This tube is the body of a size 100 vacuum nipple and carries a side branch. Heights are from its lower end.

- A flange at each end has a 113.2 mm socket, 4 mm deep below and 7 mm deep above. The socket floors are 189 mm apart.
- A branch tube of 9.53 mm enters square to the axis at 122 mm. It is joined from inside.
- Clear bore: at least 97 mm.
- One atmosphere presses from outside, with 1e-8 mbar inside.
- A 100 N push on the branch or its handle loads the wall with up to 11 Nm.
- The finished nipple may weigh 3.2 kg, of which the other parts take 1.1 kg.
- 300 a year.

The bore and the sockets point to standard 100A pipe, 114.3 mm outside. I take welded 304 pipe with a 3 mm wall, which weighs about 1.6 kg. A 6 mm wall would weigh 3 kg and break the limit. Pressure doesn't decide, since this wall buckles only near 80 bar. How the wall bends round the branch under the 100 N push is still to be tested.

Pipe is sold to 1% of its diameter, so the raw outside can't locate in a socket. Both ends are turned to 113 mm, for 4.3 mm below and 7.3 mm above. Each turned length is 0.3 mm longer than its socket, so the end reaches the socket's floor before the shoulder touches.

The 9.6 mm branch hole leaves 0.07 mm for the tube. It is drilled a quarter turn away from the pipe's own seam, so the two welds never cross.

The model, in build123d:

```python
"""Main tube."""

from build123d import *

EDGE = 0.3  # each turned end is this much longer than its socket
LENGTH = 200
PIPE_D = 114.3
PIPE_WALL = 3
SEAM_W, SEAM_H = 4, 0.2
SPIGOT_D = 113  # the ends are turned, since the pipe is sold to 1% of its diameter
ISO_T = 12
ISO_LIP = 6
CLAW_DEPTH = 2
QF_T = 12
QF_LIP = 5
BRANCH_Z = 128
TUBE_HOLE = 9.6
PIPE_L = LENGTH - ISO_LIP - QF_LIP
ISO_SPIGOT = ISO_T - CLAW_DEPTH - ISO_LIP + EDGE
QF_SPIGOT = QF_T - QF_LIP + EDGE


def turned(*points, axis=Axis.Z, mode=Mode.ADD):
    """Revolves an outline of (diameter, place along the axis) into the part being built."""
    corners = [(d / 2, 0, z) if axis == Axis.Z else (z, 0, d / 2) for d, z in points]
    return revolve(Face(Wire.make_polygon(corners)), axis, mode=mode)


bore_r = PIPE_D / 2 - PIPE_WALL
with BuildPart() as tube:
    with BuildSketch():
        Circle(PIPE_D / 2)
        Circle(bore_r, mode=Mode.SUBTRACT)
        with Locations((0, -bore_r)):  # the pipe's own weld seam, which comes with the stock
            Rectangle(SEAM_W, 2 * SEAM_H)
    extrude(amount=PIPE_L)
    for end, shoulder in ((0, ISO_SPIGOT), (PIPE_L, PIPE_L - QF_SPIGOT)):
        turned((SPIGOT_D, end), (PIPE_D, end), (PIPE_D, shoulder), (SPIGOT_D, shoulder), mode=Mode.SUBTRACT)
    with BuildSketch(Plane.YZ):
        with Locations((0, BRANCH_Z - ISO_LIP)):
            Circle(TUBE_HOLE / 2)
    extrude(amount=PIPE_D, mode=Mode.SUBTRACT)

result = tube.part
```
